We need the left foot of a toy robot that stands on two driven wheels. It fills the space ahead of the wheel and carries a toe roller. x runs left from the centreline, y rearward, z up from the floor.

- Base: side wall at x 51, floor at z 5.5. It takes 2.6 mm plastic screws from below at (43, -9) on a face at z 7.7, and from above at (45, 28) on the deck at z 68. The lower face is the roof of a recess in the floor, from x 38.7 outward and from y -15.3 to -2.7.
- Tyre: radius 37.5 about y 6, z 37.5, from x 58 outward. The axle comes out of the base on the same centre, and the wheel's hub, 11 across, reaches in to x 53.4.
- Roller: 9 across, 6.6 wide, centred at x 64.5, y -68, z 6, on a 2 x 14 mm pin.
- A ribbed trim panel, 1.2 thick, is glued on the front slope from x 53.6 to 75.4. Its face runs from y -30.9, z 66 down to y -43.6, z 15 and on over the toe at z 9.7; its sides rise to the pod's surface.

Stay inside x 88, behind y -88, and below z 77 at y 25, where a barrel passes. A tipping robot puts 6 N on the toe. Indoor use, 60,000 a year.

The pod is a large visible shell with a light load, so it is moulded in ABS, open at the bottom, with 2.7 mm walls. They thin to 2.2 mm behind the trim panel, to 1.5 mm round the roller and to about 1 mm in the lip at the panel's upper inner edge. It draws straight up, with side cores for the front of the wheel arch and the pin's seat.

The wheel arch has a radius of 38.8 mm, which leaves 1.3 mm round the tyre. Two tabs 2 mm thick reach over the base, one on the deck and one in the recess under the floor, so the screws pull the pod down and up against the base and none shows on its outer side.

At the toe, a hump houses the roller in a slot about 7.2 mm wide. The pin's seat is blind and 1.97 mm across, for a press fit. It is entered from the inner side through a 2.3 mm way, so the outside stays closed. The pod's rim at z 4.6 would leave only 0.4 mm under that seat; a keel down to z 3.7 makes it 1.3 mm.

The trim panel lies in a channel cut 1.2 mm behind its face. The channel is shallow at the top and some 15 mm deep at y -50, so its cheeks place the panel for gluing.

The part in build123d (millimetres):

```python
"""Left pod."""

import math
from bisect import bisect
from functools import cache
from build123d import *

DRAFT = 1  # degrees on walls
CORE_DRAFT = 0.6
COVE = 1
PLAY = 0.1
SMALL, LARGE = 2.2, 2.6  # screws for plastics
CLEAR = {SMALL: 2.5, LARGE: 2.9}
PIN_SEAT = 1.97
PIVOT_Z = 37.5  # the wheel's axis above the floor
FLOOR_Z = 5.5
DECK_Z = 68
AXLE_Y = 6
SUNK_Z = FLOOR_Z + 2.2
POD_SCREW_LOW = (43, -9)
POD_SCREW_TOP = (45, 28)
POD_IN, POD_RIM, POD_WALL, POD_TAB, POD_LEAN = 51.3, 4.6, 2.7, 2, 0.012
POD = [(-75.5, POD_RIM), (-75.3, 10.8, 2), (-65, 13, 20), (-51.5, 21, 30), (-40, 37, 50), (-34, 55, 40), (-30.5, 68.5, 12), (-12, 77.3, 40), (6, 79.3, 50), (24, 77, 30), (33, 72), (33.6, POD_RIM)]
POD_FLANK = [(POD_RIM, 77.8, 79.6, -59, 85.8, -28), (27, 77.4, 79.2, -47, 85.5, -27.8), (46, 77, 78.6, -36, 85, -25), (64, 76.7, 78, -30, 82.6, -17), (80, 76.4, 77.6, -12, 79.6, 0)]
POD_ARCH, POD_HEEL, POD_EDGE = 38.8, -21.5, 1.1
POD_PANEL = [(-33, 50), (-35.6, 49.5), (-36.5, 42), (-44, 20.5), (-57, 13.5), (-64.5, POD_RIM), (-20, POD_RIM)]  # raised side panel
RAMP_X, RAMP_WALL = (53.6, 75.4), 1.2
RAMP = [(-30.9, 66), (-33.2, 55), (-37.6, 41), (-41.3, 26), (-43.6, 15)]  # the ramp is the trim panel; this is its ribbed face, from the top down
RAMP_FLOOR = 9.7
TOE_X = 64.5
TOE_Y = -68
TOE_HUMP = 5.2
ROLLER_W = 6.6
ROLLER_PIN = 14
ROLLER_PIN_WAY = 2.3
TOE_Z = 6
TOE_ARCH = 6.5
TOE_ROOM = 7
ROLLER_PIN_X, TOE_KEEL = TOE_X - ROLLER_PIN / 2, 3.7  # a keel under the toe closes the pin's seat


def spot(axis, u, v, w):
    """The point w along an axis and (u, v) across it: (y, z) for x, (x, z) for y, (x, y) for z."""
    return Vector({"x": (w, u, v), "y": (u, w, v), "z": (u, v, w)}[axis])


def both(half):
    """A whole outline from its half at positive u."""
    return [*half, *[(-p[0], *p[1:]) for p in half[::-1] if p[0]]]


def rect(u0, u1, v0, v1, radius=0):
    return [(u0, v0, radius), (u1, v0, radius), (u1, v1, radius), (u0, v1, radius)]


def corners(points):
    """Each corner of an outline with its radius and the directions to the corners before and after it."""
    flat = [Vector(p[0], p[1]) for p in points]
    for k, p in enumerate(points):
        yield flat[k], p[2] if len(p) > 2 else 0, (flat[k - 1] - flat[k]).normalized(), (flat[(k + 1) % len(flat)] - flat[k]).normalized()


def inset(points, by):
    """An outline moved inward; its radii follow."""
    hand = math.copysign(1, sum(a[0] * b[1] - a[1] * b[0] for a, b in zip(points, [*points[1:], points[0]])))
    moved = []
    for corner, radius, back, on in corners(points):
        first, second = Vector(back.Y, -back.X) * hand, Vector(-on.Y, on.X) * hand
        new = corner + (first + second) * (by / (1 + first.dot(second)))
        moved.append((new.X, new.Y, radius and max(radius - math.copysign(1, on.cross(back).Z * hand) * by, 0.25)))
    return moved


def outline(axis, points, w):
    """A closed wire across an axis through corners (u, v) or (u, v, radius)."""
    runs = []
    for corner, radius, back, on in corners(points):
        half = math.acos(max(back.dot(on), -1)) / 2
        run = [corner + back * (radius / math.tan(half)), corner + (back + on).normalized() * (radius / math.sin(half) - radius), corner + on * (radius / math.tan(half))] if radius else [corner]
        runs.append([spot(axis, p.X, p.Y, w) for p in run])
    edges = []
    for run, following in zip(runs, [*runs[1:], runs[0]]):
        edges += [Edge.make_three_point_arc(*run)] if len(run) > 1 else []
        edges.append(Edge.make_line(run[-1], following[0]))
    return Wire(edges)


def facets(axis, levels):
    """A ruled loft through outlines: (w, corners) for each level."""
    return Solid.make_loft([outline(axis, points, w) for w, points in levels], ruled=True)


def prism(axis, points, start, end, draft=DRAFT):
    """An outline extruded from start to end, narrowing by its draft."""
    if draft:
        return facets(axis, [(start, points), (end, inset(points, abs(end - start) * math.tan(math.radians(draft))))])
    return Solid.extrude(Face(outline(axis, points, start)), spot(axis, 0, 0, end - start))


def rod(axis, at, d, start, end, draft=0):
    """A round of diameter d at start, narrowing by its draft toward end."""
    plane, length = Plane(spot(axis, *at, start), z_dir=spot(axis, 0, 0, end - start)), abs(end - start)
    return Solid.make_cone(d / 2, d / 2 - length * math.tan(math.radians(draft)), length, plane) if draft else Solid.make_cylinder(d / 2, length, plane)


def turned(axis, at, profile, angle=360):
    """A profile of (radius, w) or (radius, w, corner radius) revolved about an axis."""
    plane = Plane(spot(axis, *at, 0), x_dir=spot(axis, 1, 0, 0), z_dir=spot(axis, 0, 0, 1))
    return plane * Solid.revolve(Face(outline("y", profile, 0)), angle, Axis.Z)


def along(table, x):
    """Reads a table of (x, value) between its rows."""
    k = min(max(bisect([row[0] for row in table], x), 1), len(table) - 1)
    return table[k - 1][1] + (table[k][1] - table[k - 1][1]) * (x - table[k - 1][0]) / (table[k][0] - table[k - 1][0])


def common(first, *others):
    for other in others:
        first = (first & other).solids().sort_by(SortBy.VOLUME)[-1]
    return first


def coved(solid, radius=COVE, where=lambda at: True):
    """A solid with its sharp edges rounded; where picks them by their middles. Cut out as a room, it leaves a radius between its walls."""
    sides = {}
    for face in solid.faces():
        for edge in face.edges():
            sides.setdefault(edge, []).append(face)
    turn = lambda edge: sides[edge][0].normal_at(edge @ 0.5).get_angle(sides[edge][-1].normal_at(edge @ 0.5))
    return solid.solid().fillet(radius, [edge for edge in sides if where(edge @ 0.5) and turn(edge) > 45])


def join(*solids):
    add(list(solids))


def cut(*solids):
    add(list(solids), mode=Mode.SUBTRACT)


def pod_plan(wall=0):
    def level(z, toe, shin_x, shin_y, flank_x, flank_y):
        inner = POD_IN + (z - POD_RIM) * POD_LEAN
        return z - max(wall, 0) * (z == POD_RIM), inset([(inner, -80), (toe - 0.35, -80), (shin_x, shin_y), (flank_x, flank_y), (flank_x, 45), (inner, 45)], wall)

    return facets("z", [level(*row) for row in POD_FLANK])


def pod_edge(way):
    """What rounds the outer (1) or the inner (-1) edge of the pod's top, from the toe to the rear."""
    rim, sections = Wire(outline("x", POD, 0).edges()[2:-2]), []
    for share in (k / 24 for k in range(-1, 26)):
        within = min(max(share, 0), 1)
        at, on = rim @ within, rim % within
        toe, shin_x, shin_y, flank_x, flank_y = (along([(row[0], row[n]) for row in POD_FLANK], at.Z) for n in range(1, 6))
        flank = along([(-80, toe - 0.35), (shin_y, shin_x), (flank_y, flank_x), (45, flank_x)], at.Y)
        corner = at + Vector(flank if way > 0 else POD_IN + (at.Z - POD_RIM) * POD_LEAN, 0, 0) + on * ((share - within) * rim.length)
        place = lambda out, up: corner + Vector(way * out, -on.Z * up, on.Y * up) * POD_EDGE
        ends = place(-1.8, 0.4), place(0.6, -2.1)
        sections.append(Wire([Edge.make_three_point_arc(ends[0], place(-0.4, -0.4), ends[1]), Edge.make_line(ends[1], place(1, 1)), Edge.make_line(place(1, 1), ends[0])]))
    return Solid.make_loft(sections)


def channel_side(depth):
    return inset([(RAMP[0][0] + 0.8, 74), *RAMP[:-1], (-44.4, RAMP_FLOOR, 5), (-90, RAMP_FLOOR), (-90, 74)], -depth)


def channel(depth, spread):
    """The room in front of the ramp's face, moved in by depth and widened by spread."""
    return common(prism("x", channel_side(depth), 40, 90, 0), prism("z", rect(RAMP_X[0] - spread, RAMP_X[1] + spread, -95, 0), 5, 75, -CORE_DRAFT))


def ramp_seat(spread):
    """The channel in which the ramp is glued."""
    return coved(channel(RAMP_WALL, spread), COVE, lambda at: at.Y > POD[0][0] - 5 and at.Z < RAMP[0][1] + 7)


def channel_root():
    """The radius between the channel's back and the pod's inner wall."""
    def section(y, z):
        x, y = POD_IN + POD_WALL + (z - POD_RIM) * POD_LEAN - 0.1, y - 0.1
        return z, [(x - 1, y - 1), (x + 2, y - 1), (x + 2, y), (x, y, 1.3 * COVE), (x, y + 2), (x - 1, y + 2)]

    back = [(z, y) for y, z, _ in channel_side(RAMP_WALL + 2.2)[5::-1]]
    return facets("z", [section(along(back, z), z) for z in (RAMP[-1][1] + 1, *[z for z, _ in back[1:4]], RAMP[0][1] + 2)])


def hump():
    radius = TOE_ROOM + 1.5
    side = [(TOE_Y - radius - 0.1, POD_RIM), (TOE_Y - radius, TOE_ARCH + radius, radius - 0.1), (TOE_Y + radius, TOE_ARCH + radius, radius - 0.1), (TOE_Y + radius + 0.1, POD_RIM)]
    hood = common(prism("x", side, 50, 80, 0), prism("z", rect(TOE_X - TOE_HUMP, TOE_X + TOE_HUMP, -90, -50), 0, 20)).solid()
    return hood.fillet(POD_EDGE, [edge for edge in hood.edges() if edge.center().Z > POD_RIM + PLAY and abs(edge.center().X - TOE_X) > 1])


def toe_pin_seat():
    """A blind seat for the roller's pin, with a wider way to it from the inner side."""
    seat, way, end = PIN_SEAT / 2, ROLLER_PIN_WAY / 2, ROLLER_PIN_X + ROLLER_PIN
    return turned("x", (TOE_Y, TOE_Z), [(0, 10), (way + 0.07, 10), (way + 0.07, POD_IN), (way, ROLLER_PIN_X - 0.3), (seat, ROLLER_PIN_X), (seat, end), (0, end)])


@cache
def make_pod_left():
    axle, (low_x, low_y), (top_x, top_y) = (AXLE_Y, PIVOT_Z), POD_SCREW_LOW, POD_SCREW_TOP
    gap = TOE_ROOM
    with BuildPart() as pod:
        join(common(prism("x", POD, 45, 90, 0), pod_plan()))
        cut(pod_edge(1), pod_edge(-1))
        join(common(prism("x", POD_PANEL, 76.5, 90, 0), pod_plan(-0.5)))
        cut(ramp_seat(0))
        join(hump(), prism("x", [(TOE_Y + u, z) for u, z in both([(1.5, TOE_KEEL), (3, POD_RIM)])], POD_IN, ROLLER_PIN_X + ROLLER_PIN + 1.5, 0))
        room = common(prism("x", [(-59.5, 0), (-59, 12.5), *inset(POD, POD_WALL)[3:-2], (45, 63.5), (45, 0)], 45, 90, 0), pod_plan(POD_WALL)).cut(channel(RAMP_WALL + 2.2, 2.2))
        cut(coved(room.solids().sort_by(SortBy.VOLUME)[-1], COVE, lambda at: at.X < RAMP_X[0] + POD_WALL and at.Z > RAMP[0][1]).cut(channel_root()))
        cut(prism("x", [(-2, 0), (-1.3, 66), (50, 66), (50, 0)], 45, 56, 0))  # the inner wall clears the axle
        cut(rod("x", axle, 2 * POD_ARCH, 55, 95), prism("x", [(POD_HEEL, 0), (POD_HEEL + 0.5, PIVOT_Z), (10, 66), (50, 66), (50, 0)], 55, 95, 0))
        cut(common(prism("x", [(TOE_Y - gap - 0.2, 0), (TOE_Y - gap, TOE_ARCH + gap, gap - 0.1), (TOE_Y + gap, TOE_ARCH + gap, gap - 0.1), (TOE_Y + gap + 0.2, 0)], 50, 80, 0),
                   prism("z", rect(TOE_X - ROLLER_W / 2 - 0.35, TOE_X + ROLLER_W / 2 + 0.35, -90, -50), 0, 20, CORE_DRAFT)))
        cut(toe_pin_seat())
        # Tabs that are screwed to the base
        join(prism("z", [(low_x - 4, low_y - 4, 3), (POD_IN + 1.9, low_y - 6), (POD_IN + 1.9, low_y + 6), (low_x - 4, low_y + 4, 3)], SUNK_Z, SUNK_Z - POD_TAB, 0))
        join(prism("z", [(top_x - 4, top_y - 4, 3), (POD_IN + 2, top_y - 6), (POD_IN + 2, top_y + 4), (top_x - 4, top_y + 4, 3)], DECK_Z, DECK_Z + POD_TAB, 0))
        cut(rod("z", POD_SCREW_LOW, CLEAR[LARGE], 0, 8), rod("z", POD_SCREW_TOP, CLEAR[LARGE], 60, 71))
    return pod.part


result = make_pod_left()
```
